Between the nose and the electronics bay of a 38 kg aircraft stands a cross frame that holds the skin's form and ties two floors together. From the body's centre line and the thrust line, in mm: the 2 mm skin is 212 wide and 222 high outside. Two 12.7 mm square longerons pass at (±88, −8) and must slide as the skins warm, and looms need openings 18 mm square at (±88, 12). Floors 3 mm thick, with their tops at −40, join by 20 mm tabs: the front one at ±20, the rear one at ±55. Two brackets for an instrument tray take M3 screws at (±82, 27), with 9 N on each at launch. Other leads and hoses run through the middle, from 8 below the thrust line to 88 above: within 67 of the centre line up to a height of 70, within 62 up to 82, and within 51 over that. On top, the skin within 99 of the centre line is the hump cover, which lifts off and so takes no glue. Inside the skin, 3.5 mm ledges, the cover's sill, lie beyond 91 and above 54. At the 10 g launch the rear floor pulls aft with about 140 N. Production is 40 a year.

The loads are small and spread along glue lines, so 4 mm birch plywood is enough, and it bonds well to skin and floors. Laser cutting gives the square-cornered slots that the tabs need.

I open the middle with a window 140 × 124 mm with 30 mm corners, which takes the leads and saves weight; what remains is a ring for the skin. The longeron holes leave about 0.35 mm above and below the tube, so that it slides, and are slightly wider than high because the tubes run outward through the frame. Each loom has its own 18 mm hole above, with some 4 mm of wood between the two. Four slots take the floors' tabs, side by side at one height. The upper corners are notched to clear the ledges.

The part in build123d (millimetres):

```python
"""Bay frame."""

import math
from bisect import bisect
from build123d import *

SIDES = (1, -1)  # port, starboard
PLY = 4
PLATE = 3.04
CLEAR = {2.2: 2.5, 2.5: 2.9, 2.9: 3.2, 3: 3.4, 4: 4.5, 5: 5.5, 6: 6.6}
BODY_WALL, CORNER_RELIEF = 2.0, 3
LINING = BODY_WALL + 0.12  # how far under the outer face lies what is bonded into the body
CHINE_Z = 20  # the upper and the lower shell meet here
BOOM_Y = 1400
END_Y = 2244
UPPER = [
    (200, 86, 0, 70, 72, 41, 25, 73), (320, 114, 0, 88, 90, 51, 25, 92), (420, 134, 0, 100, 103, 60, 25, 105),
    (510, 150, 0, 108, 112, 66, 26, 115), (650, 170, 0, 118, 121, 74, 50, 136), (790, 179, 3, 124, 128, 82, 76, 156),
    (900, 176, 30, 120, 133, 87, 81, 161), (1000, 167, 33, 100, 136, 89, 83, 164), (1100, 153, 20, 72, 138, 89, 83, 166),
    (1220, 135, 2, 40, 140, 89, 83, 167), (1300, 133, 0, 36, 142, 89, 83, 167), (1430, 133, 0, 36, 143, 89, 83, 167)]
LOWER = [
    (200, -62, 69, -36, 15), (320, -76, 87, -47, 15), (420, -86, 99, -54, 15), (510, -93, 108, -60, 14), (650, -101, 116, -68, -28),
    (790, -106, 121, -75, -69), (900, -108, 123, -78, -72), (1100, -108, 125, -79, -73), (1220, -100, 127, -72, -66),
    (1300, -87, 129, -62, -56), (1430, -60, 131, -45, -39)]
TAIL_END = (131, 105, 103, 109, 95, 88, 61, 55)  # crown; upper, middle and lower chine x and z; keel
HUMP_EDGE = [(84, 300), (98, 420), (107, 510), (116, 650), (122, 790), (118, 890), (101, 1000), (72, 1110), (40, 1176)]  # port edge of the hump cover
SILL = (10, 8)
SILL_THICK = 3.5
BAY_FRAME_Y = 426
MAIN_FRAME_Y = 862
LIFT_FRAME_Y = 942
FLOOR_Z = -40
TAB = 20
LONGERON = 12.7
LONGERON_Z = -8
LONGERON_X = (88, 134)
LOOM_HOLE = 18
LOOM_Z = 12
LONGERON_PLAY = 0.7
TRAY_Z = 45
TRAY_SEAT_X = 82
TRAY_DAMPER = (12, 10, 4)
BRACKET_HOLES = (13, 8)


def holes(d, points):
    """Round holes in the sketch that is open."""
    with Locations(*points):
        Circle(d / 2, mode=Mode.SUBTRACT)


def windows(width, height, corner, points):
    with Locations(*points):
        RectangleRounded(width, height, corner, mode=Mode.SUBTRACT) if corner else Rectangle(width, height, mode=Mode.SUBTRACT)


def outline(points, corner=0, plane=Plane.XY):
    with BuildSketch() as s:
        Polygon(*points, align=None)
        if corner:
            fillet(s.vertices(), corner)
    return plane * s.sketch


def along(rows, s):
    """The row at station s, on curves that pass through the given rows and never overshoot them."""
    rates = [[(v - u) / (b[0] - a[0]) for u, v in zip(a, b)] for a, b in zip(rows, rows[1:])]
    slopes = [rates[0], *([2 * p * q / (p + q) if p * q > 0 else 0 for p, q in zip(a, b)] for a, b in zip(rates, rates[1:])), rates[-1]]
    k = min(max(bisect([r[0] for r in rows], s) - 1, 0), len(rows) - 2)
    h = rows[k + 1][0] - rows[k][0]
    t = (s - rows[k][0]) / h
    return [(1 + 2 * t) * (1 - t) ** 2 * a + t * (1 - t) ** 2 * h * p + t * t * (3 - 2 * t) * b + t * t * (t - 1) * h * q
            for a, b, p, q in zip(rows[k], rows[k + 1], slopes[k], slopes[k + 1])][1:]


def steps(a, b, count):
    return [a + (b - a) * k / (count - 1) for k in range(count)]


def between(a, b, t):
    return tuple(u + (v - u) * t for u, v in zip(a, b))


def level(a, b, z):
    """The point at height z on the line through a and b."""
    return between(a, b, (z - a[1]) / (b[1] - a[1]))


def inset(line, s, wall, thickness=0):
    """The points of line(s), moved to their left by a wall measured square to the skin, and far enough for a plate of this thickness to fit."""
    points, before, after = ([Vector(p) for p in line(s + d)] for d in (0, -1, 1))
    left = [Vector(a.Y - b.Y, b.X - a.X).normalized() for a, b in zip(points, points[1:])]
    out = []
    for p, a, b, m, n in zip(points, before, after, [left[0], *left], [*left, left[-1]]):
        way = (m + n).normalized()
        slope = abs((b - a).dot(way)) / 2
        p = p + way * (wall * math.hypot(1, slope) / way.dot(m) + slope * thickness / 2)
        out.append((p.X, p.Y))
    return out


def profile(plane, *runs):
    """A closed wire on a plane: each list of points is a smooth curve, each single point a corner, with straight lines between them."""
    runs = [[plane.from_local_coords(p) for p in (run if isinstance(run, list) else [run])] for run in runs]
    edges = []
    for run, following in zip(runs, runs[1:] + runs[:1]):
        if len(run) > 1:
            edges.append(Edge.make_spline(run, parameters=list(range(len(run)))))
        if (run[-1] - following[0]).length > 1e-6:
            edges.append(Edge.make_line(run[-1], following[0]))
    return Wire(edges)


def crowned(crown, edge, s):
    return crown - (crown - edge) * (0.72 * s ** 2 + 0.28 * s ** 4)


def deck(x, y):
    """A point on top of the front body."""
    crown, hump, hump_half, half, z, *_ = along(UPPER, y)
    return Vector(x, y, crowned(crown - hump, z, x / half) + hump * max(0, 1 - (x / hump_half) ** 2) ** 1.4)


def upper_line(y):
    """The upper half of the body at y, from port to starboard, and 3 mm past the chine."""
    *_, x, z, strake, half = along(UPPER, y)
    corner = (x + (z - strake) * 0.05, strake)
    side = [level(corner, (half, CHINE_Z), CHINE_Z - 3), corner]
    return side + [(u, deck(u, y).Z) for u in steps(x, -x, 29)] + [(-u, v) for u, v in side[::-1]]


def lower_line(y):
    """The lower half of the body at y, from starboard to port."""
    keel, x, z, strake = along(LOWER, y)
    corner = (x + (strake - z) * 0.07, strake)
    side = [level(corner, (along(UPPER, y)[-1], CHINE_Z), CHINE_Z + 3), corner]
    return [(-u, v) for u, v in side] + [(x * s, keel + (z - keel) * s * s) for s in steps(-1, 1, 13)] + side[::-1]


def boom_row(y):
    crown, _, _, x, z, _, half = along(UPPER, BOOM_Y)
    keel, low_x, low_z, _ = along(LOWER, BOOM_Y)
    return between((crown, x, z, half, CHINE_Z, low_x, low_z, keel), TAIL_END, (y - BOOM_Y) / (END_Y - BOOM_Y))


def boom_line(y):
    """The port half of the boom at y, from the keel to the crown and a little past both."""
    crown, x, z, half, mid, low_x, low_z, keel = boom_row(y)
    belly = [(low_x * s, keel + (low_z - keel) * s * s) for s in steps(-1 / 9, 1, 11)]
    return belly + [(half, mid)] + [(x * s, crowned(crown, z, s)) for s in steps(1, -1 / 14, 16)]


def whole_section(plane, y, wall, thickness=0):
    """The whole outline of the body at y."""
    if y > BOOM_Y:
        p = inset(boom_line, y, wall, thickness)
        belly, top = ([(-u, v) for u, v in run[:0:-1]] + run for run in (p[1:11], p[-2:11:-1]))
        return profile(plane, belly, p[11], top[::-1], (-p[11][0], p[11][1]))
    a, b = inset(upper_line, y, wall, thickness), inset(lower_line, y, wall, thickness)
    half = min(level(*a[:2], CHINE_Z)[0], level(*b[-2:], CHINE_Z)[0])
    return profile(plane, (half, CHINE_Z), a[1], a[2:-2], a[-2], (-half, CHINE_Z), b[1], b[2:-2], b[-2])


def lining_section(plane, y, thickness=0):
    """What is bonded into the body at y; its corners are rounded, as a formed skin's are inside."""
    face = Face(whole_section(plane, y, LINING, thickness))
    edges = face.outer_wire().order_edges()
    sharp = [b @ 0 for a, b in zip(edges, [*edges[1:], edges[0]]) if (a % 1).get_angle(b % 0) > 25]
    return face.fillet_2d(CORNER_RELIEF, [face.vertices().sort_by_distance(point)[0] for point in sharp])


def longeron_x(y):
    return LONGERON_X[0] + (LONGERON_X[1] - LONGERON_X[0]) * (y - BAY_FRAME_Y) / (BOOM_Y - BAY_FRAME_Y)


def sill_foot(y):
    """The sill ends this high, a little under the upper chine."""
    return along(UPPER, y)[4] - 7


def frame_outline(y, thickness):
    return lining_section(Plane.XY, y + thickness / 2, thickness)


def runs(y, thickness):
    """Holes for both longerons and, above them, for the looms."""
    x, slant = longeron_x(y + thickness / 2), longeron_x(y + thickness) - longeron_x(y)
    play = 0.12 if y in (MAIN_FRAME_Y, LIFT_FRAME_Y) else LONGERON_PLAY
    windows(LONGERON + slant + play + 0.08, LONGERON + play, 0, [(s * x, LONGERON_Z) for s in SIDES])
    windows(LOOM_HOLE, LOOM_HOLE, 4, [(s * x, LOOM_Z) for s in SIDES])


def sill_notches(y, thickness):
    """Room for the hump cover's sill, which comes down with the upper shell."""
    ledge = along([(v, u) for u, v in HUMP_EDGE], y)[0] - SILL[1] - 2
    core = Face(whole_section(Plane.XY, y + thickness / 2, LINING + SILL_THICK + 0.15, thickness))
    for s in SIDES:
        add(outline([(s * x, z) for x, z in ((ledge, 200), (ledge, sill_foot(y) - 1.5), (200, sill_foot(y) - 1.5), (200, 200))[::s]]) - core, mode=Mode.SUBTRACT)


def tab_slots(x, top, thickness):
    height = thickness + 0.16
    windows(TAB + 0.2, height, 0, [(s * x, top - thickness - 0.08 + height / 2) for s in SIDES])


def bracket_screws():
    return [(s * TRAY_SEAT_X, TRAY_Z - TRAY_DAMPER[1] - BRACKET_HOLES[1]) for s in SIDES]


with BuildPart() as p:
    with BuildSketch():
        add(frame_outline(BAY_FRAME_Y, PLY))
        runs(BAY_FRAME_Y, PLY)
        sill_notches(BAY_FRAME_Y, PLY)
        windows(140, 124, 30, [(0, 32)])
        holes(CLEAR[3], bracket_screws())
        tab_slots(20, FLOOR_Z, PLATE)
        tab_slots(55, FLOOR_Z, PLATE)
    extrude(amount=PLY)

result = p.part
```
